This is the part that the fingers feel when they lift the robot: a cover that closes the hollow handle from below. Origin on the fan axis, heights from the pane.

The handle's flat rim is at z = 101. Its outline is a belt round a 34 mm radius at x = 0 and a 25.5 mm radius at x = 96, with a finger opening from x = 48 to 106, 29 mm wide. Three bosses at (42.5, ±21) and (113.3, 0), up to 4.9 mm across, stand 0.5 mm below the rim and take 2.2 x 6.5 mm screws, heads 4.2 mm.

Toward the fan, keep clear of an exhaust ring that leans from 37.6 mm radius at z = 93.5 to 34.8 mm at z = 97.5. The deck is at z = 68 and fingers need at least 25 mm above it. Lifting force is 70 N. It is seen, in an accent colour. 50,000 a year.

I make it a shallow tray in ABS, moulded in the accent colour so that it needs no painting. It is 6 mm deep, which leaves 27 mm for fingers over the deck, and its wall is 1.6 mm.

Its edges follow the handle's rim and finger opening at the top, then draw in toward the bottom, by 3.2 mm on the outside, so the hand meets a sloped edge. The same slope gives the mould its draft.

Screws go in from below. Each has a well that puts its head 4 mm up, out of the fingers' way, against a 1.5 mm land. Above the land a 0.5 mm socket takes the handle's boss and locates the tray. The screw then has 5 mm left to bite.

The front ends are cut to a cone round the fan, more than 1 mm clear of the exhaust ring.

CAD program (CadQuery, mm):

```python
"""Handle underside."""

import math
import cadquery as cq

COWL_Z = 101
COWL_ROWS = [(0, 34, 25.5, 96), (0.3, 33.6, 25.1, 96.1), (0.62, 32, 23.6, 96.6), (0.86, 29.2, 21.1, 97.6), (1, 25.5, 18, 98.8)]
OPENING_ROWS = [(-0.2, 48.2, 14.3, 6, 10.1, 95.2), (0.3, 47.4, 14.9, 5.6, 10.7, 95.6), (0.7, 44.6, 16.7, 4.6, 12.4, 97.4), (1, 40.2, 19.4, 3.6, 15, 99.8), (1.15, 37.4, 21.2, 3.4, 16.7, 101.2)]
OPENING_HOLLOW = 75  # radius of its front edge
GRIP_DEPTH, GRIP_WALL, GRIP_ROOT_R, GRIP_ROOT_X = 6, 1.6, 36.4, 24  # the handle's underside
GRIP_SCREWS = [(42.5, 21), (42.5, -21), (113.3, 0)]
GRIP_SEAT_Z = 99
SMALL = (2.2, 6.5, 4.2, 1.8, 1.75, 2.6, 4.6)
SMALL_CLEAR, SMALL_BOSS = SMALL[5:]


def slope(degrees):
    return math.tan(math.radians(degrees))


def pegs(d, root, tip, draft=0.6):
    """Round bosses or cored holes at the screws: diameter d at height root, narrowing by the draft toward height tip."""
    length = tip - root
    peg = cq.Solid.makeCone(d / 2, d / 2 - length * slope(draft), length, cq.Vector(0, 0, root))
    return cq.Workplane("XY").pushPoints(GRIP_SCREWS).eachpoint(peg)


def belt(circles, grow=0.0, hollow=None):
    """The outline of a belt round circles (x, y, r), listed anticlockwise; hollow: the radius to which its closing side curves in."""
    circles = [(cq.Vector(x, y, 0), r + grow) for x, y, r in circles]
    rim = lambda circle, angle: circle[0] + cq.Vector(math.cos(angle), math.sin(angle), 0) * circle[1]
    sides = []
    for a, b in zip(circles, circles[1:] + circles[:1]):
        span = b[0] - a[0]
        normal = math.atan2(span.y, span.x) - math.acos((a[1] - b[1]) / span.Length)
        if hollow and a is circles[-1]:
            reach = hollow - grow + a[1]
            lean = math.asin(span.Length / 2 / reach)
            middle = rim(((a[0] + b[0]) * 0.5, reach * math.cos(lean) - hollow + grow), normal)
            sides.append((normal + lean, normal - lean, cq.Edge.makeThreePointArc(rim(a, normal + lean), middle, rim(b, normal - lean))))
        else:
            sides.append((normal, normal, cq.Edge.makeLine(rim(a, normal), rim(b, normal))))
    edges = []
    for circle, before, after in zip(circles, sides[-1:] + sides[:-1], sides):
        sweep = (after[0] - before[1]) % math.tau
        edges += [cq.Edge.makeThreePointArc(*(rim(circle, before[1] + k * sweep) for k in (0, 0.5, 1))), after[2]]
    return cq.Wire.assembleEdges(edges)


def cowl_outline(row, inset=0.0):
    return belt([(row[3], 0, row[2]), (0, 0, row[1])], -inset)


def opening_outline(row, grow=0.0):
    _, front, half, corner, tail, centre = row
    return belt([(front + corner, corner - half, corner), (centre, 0, tail), (front + corner, half - corner, corner)], grow, OPENING_HOLLOW)


def grip_body(inset=0.0):
    """The outer shape of the handle's underside, or a parallel one further in that runs past the rim."""
    top, depth = COWL_Z + bool(inset), GRIP_DEPTH - inset
    levels = [(top, 0), (COWL_Z - 0.6 * depth, 1), (COWL_Z - depth, 3.2 - 0.5 * inset)]
    throat = [(top + 1, -0.15), (COWL_Z - 0.6 * depth, 0.6), (COWL_Z - depth - 1, 3 - 0.5 * inset)]
    tray = cq.Solid.makeLoft([cowl_outline(COWL_ROWS[0], inset + step).moved(cq.Location((0, 0, z))) for z, step in levels])
    opening = cq.Solid.makeLoft([opening_outline(OPENING_ROWS[0], inset + 0.25 + step).moved(cq.Location((0, 0, z))) for z, step in throat])
    low, high = COWL_Z - GRIP_DEPTH - 1, COWL_Z + 2
    root = cq.Solid.makeCone(GRIP_ROOT_R + inset + 1.4, GRIP_ROOT_R + inset - 0.3, high - low, cq.Vector(0, 0, low))
    front = (
        cq.Workplane("XY", origin=(-50, -50, low))
        .rect(GRIP_ROOT_X + inset + 1 + 50, 100, centered=False)
        .extrude(high - low, taper=6)
    )
    return cq.Workplane(obj=tray).cut(opening).cut(root).cut(front)


bottom = COWL_Z - GRIP_DEPTH
bosses = pegs(7.4, bottom + 1, COWL_Z, 1)
clearance = cq.Workplane("XY", origin=(0, 0, GRIP_SEAT_Z)).pushPoints(GRIP_SCREWS).circle(SMALL_CLEAR / 2).extrude(COWL_Z - GRIP_SEAT_Z)
# sockets for the handle's bosses
sockets = cq.Workplane("XY", origin=(0, 0, COWL_Z)).pushPoints(GRIP_SCREWS).circle((SMALL_BOSS + 0.3) / 2).extrude(-0.5)

grip = (
    grip_body()
    .cut(grip_body(GRIP_WALL))
    .union(bosses)
    .cut(pegs(4.9, bottom - 1, GRIP_SEAT_Z, 1))
    .cut(clearance)
    .cut(sockets)
)

result = grip
```
